Fascia and top of a plasma cleaner form one removable cover over live parts. It must not come off while the rear panel is on, and no screw may show in front. Datum: cabinet middle (x), front (y), underside (h); mm.

- Opening: 460 wide between fixed cheeks, which lean back 30° from y 0, h 320 to h 490, then run level. Leave 1.5 at each side.
- Front sill: top h 316.2, 1.5 thick, y 1.5 to 16.5, full width.
- Two rear posts: tops at h 458, y 457 to 458.5, x 200 to 232 on each side.
- Rear panel: inside face y 458.5; its top edge is folded forward to y 445, flush at h 490. M5 screws at x 0 and ±214, h 470.
- Touch panel: cut-out 192 x 138, centred 96 up the slope. Stop button: 22.3 hole at x 175, same height, pushed with about 30 N.
- Must be earthed.
- 200 a year.

Hooks in front and screws at the back answer both demands. The cover is set down 10 mm too far back and slid forward, so that a hook on each side goes 8 mm under the sill, with 0.7 mm of play and a sloped tip to lead it in. Once the rear panel is on, it stands against the cover's tail and blocks the way back.

Fascia and top are one blank of 1.5 mm DC01, laser-cut, folded and powder-coated, 457 mm wide. A lip under the fascia lies on the sill. The tail steps down 10 mm to pass under the panel's folded edge, then drops to stand on the posts. It has three holes for M5 press nuts, which take the panel's top screws, and one for an earth stud.

The sides are turned down 20 mm, to stiffen long edges that nothing supports between sill and posts. These flanges are mitred at the ridge, where they would otherwise collide in folding.

The model, in CadQuery:

```python
"""Cover. x and y are the cabinet's; z = 0 is the knee, at h 320."""

from math import cos, radians, sin, tan
import cadquery as cq

CAB_W, CAB_D, CAB_H = 524, 460, 490
CHEEK_W = 32
SEAM = 1
SKIN_T = 1.5
FLANGE_LEG = 20
RELIEF = 2
KNEE_H, LEAN = 320, 30  # the fascia leans back from the knee
PANEL_W = CAB_W - 2 * CHEEK_W
RISE = CAB_H - KNEE_H
SETBACK, FASCIA_L = RISE * tan(radians(LEAN)), RISE / cos(radians(LEAN))
RIDGE_GAP = 2.5  # side flanges stop short of the ridge
SILL_DROP, SILL_L, SILL_LEG = 3.8, 16, 15  # the cover's lip lies on a sill under the knee
HOOK_L, HOOK_W, HOOK_DROP, HOOK_LEAD_IN = 9, 10, 13, (4, 1.5)  # the cover slides forward, and two hooks go under the sill
COVER_GAP, REAR_LIP = 1.5, 15  # the seams round the cover take up the scatter of welding, folding and powder
COVER_STUD_X, COVER_STEP, COVER_TAIL, HOOK_PLAY = -150, 10, 32, 0.7  # the cover's tail steps down under the rear panel's lip
SCREEN_S = 96
SCREEN_CUT = (192, 138)
STOP_AT = (175, 96)
STOP_HOLE = 22.3
REAR_SCREW_X = 214
REAR_SCREW_H = (25, 302, 470)
CLINCH = {3: (4.2, 6.3, 1.5), 4: (5.4, 7.9, 2), 5: (6.4, 8.7, 2), 6: (8.7, 11, 4)}  # hole, body, height
SLOPE = cq.Plane(origin=(0, 0, 0), xDir=(1, 0, 0), normal=(0, -cos(radians(LEAN)), sin(radians(LEAN))))


def outline(points):
    """A polygon; a third number rounds that corner."""
    corners = [p[:2] for p in points]
    sketch = cq.Sketch().polygon([*corners, corners[0]])
    for x, y, radius in (p for p in points if len(p) == 3):
        sketch = sketch.reset().vertices(cq.selectors.NearestToPointSelector((x, y, 0))).fillet(radius)
    return sketch.reset()


def folded(points, t, r=None):
    """Section of bent sheet: one face runs through the points, the metal lies to their left, the inside radius is r or t."""
    r, line = r or t, [cq.Vector(*p) for p in points]
    runs = [(b - a).normalized() for a, b in zip(line, line[1:])]
    lefts = [cq.Vector(-d.y, d.x) for d in runs]
    first, last = line[0] + lefts[0] * t, line[-1] + lefts[-1] * t
    near, far = [points[0]], [(first.x, first.y)]
    for corner, a, b in zip(line[1:], lefts, lefts[1:]):
        other, turns_left = corner + (a + b) * (t / (1 + a.dot(b))), a.cross(b).z > 0
        near.append((corner.x, corner.y, r + t if turns_left else r))
        far.append((other.x, other.y, r if turns_left else r + t))
    return outline([*near, points[-1], (last.x, last.y), *far[::-1]])


def on_slope(s, deep):
    """Y and Z of a point s up the fascia and deep under its face."""
    lean = radians(LEAN)
    return s * sin(lean) + deep * cos(lean), s * cos(lean) - deep * sin(lean)


def side_flanges(x, inward, start, end):
    """The two flanges along one side of fascia and top, mitred at the ridge; from start up the slope to the depth end."""
    section = folded([(x + 4 * inward, 0), (x, 0), (x, -FLANGE_LEG)][::inward], SKIN_T)
    down_slope = cq.Plane(
        origin=(0, *on_slope(FASCIA_L - RIDGE_GAP, 0)),
        xDir=(1, 0, 0),
        normal=(0, -sin(radians(LEAN)), -cos(radians(LEAN))),
    )
    fascia = cq.Workplane(down_slope).placeSketch(section).extrude(FASCIA_L - RIDGE_GAP - start)
    top = cq.Workplane("XZ", origin=(0, end, RISE)).placeSketch(section).extrude(end - SETBACK - RIDGE_GAP)
    root, back = 2 * SKIN_T, RIDGE_GAP + FLANGE_LEG * tan(radians(45 - LEAN / 2))
    mitre = [
        on_slope(FASCIA_L - RIDGE_GAP, root),
        on_slope(FASCIA_L - back, root + FLANGE_LEG),
        (SETBACK + back, RISE - 2 * FLANGE_LEG),
        (SETBACK + back, RISE - root - FLANGE_LEG),
        (SETBACK + RIDGE_GAP, RISE - root),
        (SETBACK, RISE),
    ]
    notch = cq.Workplane("YZ", origin=(x - 2 * SKIN_T, 0, 0)).polyline(mitre).close().extrude(4 * SKIN_T)
    return fascia.union(top).cut(notch)


half, rear, end = PANEL_W / 2 - COVER_GAP, CAB_D - SKIN_T, CAB_D - REAR_LIP - COVER_GAP
flat, throat, under = half - 2 * SKIN_T, SKIN_T + SILL_LEG + SEAM, -SILL_DROP - SKIN_T - HOOK_PLAY
tip, heel, root = throat - HOOK_L, throat + HOOK_W, HOOK_W
hook = [(throat, root), (throat, under), (tip + HOOK_LEAD_IN[0], under), (tip, under - HOOK_LEAD_IN[1]), (tip, -HOOK_DROP, RELIEF),
        (heel, -HOOK_DROP, RELIEF), (heel, root)]

lip = [(-SILL_DROP * tan(radians(LEAN)), -SILL_DROP), (SILL_L, -SILL_DROP)]
tail = [(rear, RISE - COVER_TAIL), (rear, RISE - COVER_STEP), (end, RISE - COVER_STEP)]
part = (
    cq.Workplane("YZ", origin=(-flat, 0, 0))
    .placeSketch(folded([*tail, (end, RISE), (SETBACK, RISE), *lip], SKIN_T))
    .extrude(2 * flat)
)

clear = [on_slope(s, deep) for s, deep in ((1, 3), (14, 3 + FLANGE_LEG), (0, 3 + FLANGE_LEG), (0, 3))]
clearance = cq.Workplane("YZ", origin=(-CAB_W, 0, 0)).polyline(clear).close().extrude(2 * CAB_W)
for side in (-1, 1):
    flanges = side_flanges(side * half, -side, 1, end - 2 * SKIN_T - 0.5).cut(clearance)
    side_hook = cq.Workplane("YZ", origin=(side * half, 0, 0)).placeSketch(outline(hook)).extrude(-side * SKIN_T)
    part = part.union(flanges).union(side_hook)

rear_face = cq.Workplane("XZ", origin=(0, rear, REAR_SCREW_H[2] - KNEE_H))
part = part.cut(rear_face.rarray(REAR_SCREW_X, 1, 3, 1).circle(CLINCH[5][0] / 2).extrude(SKIN_T))

openings = (
    cq.Workplane(SLOPE)
    .moveTo(0, SCREEN_S)
    .rect(*SCREEN_CUT)
    .moveTo(*STOP_AT)
    .circle(STOP_HOLE / 2)
    .extrude(-SKIN_T)
)
part = part.cut(openings)
part = part.cut(rear_face.moveTo(COVER_STUD_X, 0).circle(4 / 2).extrude(SKIN_T))  # bonding stud

result = part
```
